At each end of a ball-guide carriage the balls of both rows must turn round and go back. Design the piece that turns them; 2,000 a year.

Datum: the carriage's end face, its centre line and the balls' height. Loaded rows are at y ±30, return tubes at y ±18. The tubes are 9 mm round with flats 7.6 apart and stand out 2 mm. Balls are 5 mm, in a chain with side bands 6.6 mm over both. A separate inner guide fills the inside of each turn, and a 0.8 mm retaining wire ends here. The carriage has M3 threads at y ±10. Outside comes a 1.5 mm rubber wiper, to be squeezed by 0.2 mm under a steel plate.

Room: 21 mm out from the face, which must also take the 2 mm plate and the 3 mm screw heads, 8 mm up, 10 mm down; the steel tracks begin at y ±30.6. Chain speed is 1.75 m/s, greased.

A closed turn cannot be pulled from a mould. With the inner guides separate, the cap needs only the outer half of each turn, which opens towards the carriage. So it is one moulding in acetal, which the balls run on quietly.

The turn has a radius of 6 mm, half the distance between the rows, and a 5.4 mm way. Pockets take the tubes' ends, which place the cap, so the screw holes can be loose at 3.2 mm.

The screws pass through two bosses that stand 1.3 mm above the 12.5 mm body. The steel plate bears on these, so the 1.5 mm wiper is squeezed by just 0.2 mm. The screws must not be pulled up as on metal: a boss, 6.4 mm across with a 3.2 mm hole, has 24 mm² of face, and the 2 kN of an M3 screw at 1.2 N m would press it with 83 MPa, where acetal yields at about 65. Tighten them to 0.4 N m, which gives about 670 N and 28 MPa, and set them with thread locker, as acetal creeps.

The wiper's side is cored out round the bosses to avoid thick lumps. The ends, where the turns open and the mould's halves shut on each other, lean 3°, from 60 mm across to 58.7.

The part in CadQuery (millimetres):

```python
"""Return cap. Turns both ball rows at one end; it is screwed to the slider's face at x = 0."""

import math
import cadquery as cq

BALL_D = 5
BALL_Y = 30
TURN_R = 6
BALL_WAY = 5.4
BAND_WAY = (1, 7.1)
TURN_Y = BALL_Y - TURN_R
TUBE_D, TUBE_FLATS, TUBE_OUT, RETURN_PLAY = 9, 7.6, 2, 0.05  # the return tubes stand out of the slider and pilot the caps; grease runs along a flat
RETURN_L, RETURN_H, RETURN_SCREW_Y, RETURN_BOSS, RETURN_HOLE = 12.5, 12.8, 10, (6.4, 1.3), 3.2  # the wiper plate bears on the bosses, and squeezes the wiper by 0.2
RETURN_CORES = [(24.6, 9.6, 10.7), (32.6, 9.6, 4)]  # width, height, depth
GUIDE_EAR = (2, 9)
GATE_ROOM = 0.6
WIRE_D, WIRE_TURN, WIRE_BEND = 0.8, 55, 1.5  # the retainer keeps the balls in the slider, and leads them into the turns
WIRE_R = TURN_R + BALL_D / 2 + 0.15 + WIRE_D / 2
DRAFT, PIN_DRAFT, SHUT_DRAFT = 1, 0.6, 3  # the last on faces along which the halves of a mould shut on each other


def tube_outline(play):
    """The return tube's outside, with its two flats."""
    return cq.Sketch().circle((TUBE_D + play) / 2).rect(TUBE_FLATS + play, 2 * TUBE_D, mode="i")


def half_round(r, height):
    """A drafted tongue that stands on the slider's end face and ends round the centre of a turn."""
    outline = (
        cq.Workplane("XY", origin=(-TUBE_OUT, 0, 0))
        .slot2D(2 * TUBE_OUT + 2 * r, 2 * r)
        .extrude(height, both=True)
    )
    return (
        cq.Workplane("YZ", origin=(-TUBE_OUT, 0, 0))
        .rect(4 * r, height)
        .extrude(TUBE_OUT + r + 1, taper=DRAFT / 2)
        .intersect(outline)
    )


def ball_turn():
    """The balls' way round a turn, from the slider's end face and back to it."""
    ends = (
        cq.Workplane("YZ", origin=(-TUBE_OUT, 0, 0))
        .pushPoints([(-TURN_R, 0), (TURN_R, 0)])
        .circle(BALL_WAY / 2)
        .extrude(TUBE_OUT)
    )
    return (
        cq.Workplane("YZ")
        .moveTo(TURN_R, 0)
        .circle(BALL_WAY / 2)
        .revolve(180, (0, 0, 0), (0, -1, 0))
        .union(ends)
    )


def wire_end(out=0):
    """Where the retainer follows a turn, and then bends back into the cap: the points of both arcs, out from its centre line."""
    turn = math.radians(WIRE_TURN)
    x, y = (WIRE_R + WIRE_BEND) * math.sin(turn), (WIRE_R + WIRE_BEND) * math.cos(turn)
    return ([((WIRE_R + out) * math.sin(a), (WIRE_R + out) * math.cos(a)) for a in (0, turn / 2, turn)],
            [(x - (WIRE_BEND - out) * math.sin(a), y - (WIRE_BEND - out) * math.cos(a)) for a in (turn, turn / 2, 0)])


def turn_pocket():
    """What a return cap leaves free at one turn: for balls, bands, guide, tube and retainer."""
    slot, end = WIRE_D + 2 * RETURN_PLAY, RETURN_L - TUBE_OUT
    arc, bend = wire_end(slot / 2)
    y = bend[-1][1]
    tube = (
        cq.Workplane("YZ", origin=(-TUBE_OUT, -TURN_R, 0))
        .placeSketch(tube_outline(0))
        .extrude(TUBE_OUT)
    )
    wire = (
        cq.Workplane("XY")
        .moveTo(*arc[0])
        .threePointArc(arc[1], arc[2])
        .threePointArc(bend[1], bend[2])
        .lineTo(end, y)
        .lineTo(end, y - slot)
        .lineTo(0, y - slot)
        .close()
        .extrude(slot / 2, both=True)
    )
    return (
        half_round(TURN_R + BAND_WAY[0] / 2, BAND_WAY[1] + RETURN_PLAY)
        .union(half_round(GUIDE_EAR[0] + RETURN_PLAY, GUIDE_EAR[1] + 2 * GATE_ROOM))
        .union(ball_turn())
        .union(tube)
        .union(wire)
    )


def return_cap_pockets():
    length = RETURN_L + RETURN_BOSS[1]
    pocket = turn_pocket().translate((TUBE_OUT, TURN_Y, 0))
    pockets = pocket.union(pocket.rotate((0, 0, 0), (1, 0, 0), 180))
    for s in (-1, 1):
        pockets = pockets.union(cq.Workplane(obj=cq.Solid.makeCone(
            RETURN_HOLE / 2 + length * math.tan(math.radians(PIN_DRAFT)), RETURN_HOLE / 2, length,
            cq.Vector(0, s * RETURN_SCREW_Y, 0), cq.Vector(1, 0, 0))))
    return pockets


def return_cap_blank():
    """Cored from the wiper's side, round two screw bosses; the ends, where the turns open, lean more."""
    boss, rise = RETURN_BOSS
    lean = RETURN_L * math.tan(math.radians(SHUT_DRAFT))
    ends = (
        cq.Workplane("XY")
        .polyline([(0, -BALL_Y), (RETURN_L, lean - BALL_Y), (RETURN_L, BALL_Y - lean), (0, BALL_Y)])
        .close()
        .extrude(RETURN_H, both=True)
    )
    blank = (
        cq.Workplane("YZ")
        .rect(2 * BALL_Y, RETURN_H)
        .extrude(RETURN_L, taper=DRAFT / 2)
        .intersect(ends)
    )
    for width, height, depth in RETURN_CORES:
        blank = blank.cut(
            cq.Workplane("ZY", origin=(RETURN_L, 0, 0))
            .placeSketch(cq.Sketch().rect(height, width).vertices().fillet(1))
            .extrude(depth, taper=DRAFT / 2)
        )
    for s in (-1, 1):
        blank = blank.union(cq.Workplane(obj=cq.Solid.makeCone(
            boss / 2 + (RETURN_L + rise) * math.tan(math.radians(PIN_DRAFT)), boss / 2, RETURN_L + rise,
            cq.Vector(0, s * RETURN_SCREW_Y, 0), cq.Vector(1, 0, 0))))
    return blank


result = return_cap_blank().cut(return_cap_pockets())
```
